Each drive wheel of a self-driving litter bin sits on a shaft in two sealed ball bearings. We need the piece that keeps their inner rings apart.

The shaft measures 25.01 mm there, and the inner rings are 33.6 mm across. In the housing a retaining ring stops each outer ring on its facing side. The grooves are 0.15 mm wider than the retaining rings, so the outer rings stand 20 mm apart but can close to 19.7 mm before the stops hold them. An M8 screw clamps both inner rings and this piece against a collar on the shaft, with about 10 kN. The lugs of the housing's retaining rings reach inward to a diameter of 41.6 mm and stand still, while this piece turns with the shaft at up to 95 rpm.

It is sheltered but damp. Two per machine, 20 a year.

The length matters most. It is 20 mm, 0.3 mm more than the least distance between the outer rings. If it were shorter than 19.7 mm, the screw would draw the inner rings together and load the balls sideways. The 0.3 mm is room for the lathe's tolerance, and gives the shaft a little end play.

A plain ring turned from C45 bar does the job. The bore is 25.2 mm, so it slides over the 25.01 mm seat. The outside is 31 mm: that stays 1.3 mm inside the edge of the inner rings all round, away from the seals, and 5 mm clear of the fixed lugs. The section is 256 mm², so 10 kN presses it with 39 MPa, which C45 carries easily. It is blackened and oiled against the damp; the black layer alone would hardly keep rust off.

The part in FreeCAD (millimetres):

```python
"""Bearing spacer."""

import FreeCAD as App
import Part
from FreeCAD import Vector

SHAFT_D = 25
COLLAR_D = 32
BEARING_W = 15
BEARING_Y = (222, 257)
SLIP = 0.2

outside = COLLAR_D - 1
bore = SHAFT_D + SLIP
length = BEARING_Y[1] - BEARING_Y[0] - BEARING_W

result = Part.makeCylinder(outside / 2, length).cut(Part.makeCylinder(bore / 2, length))
Part.show(result)
```
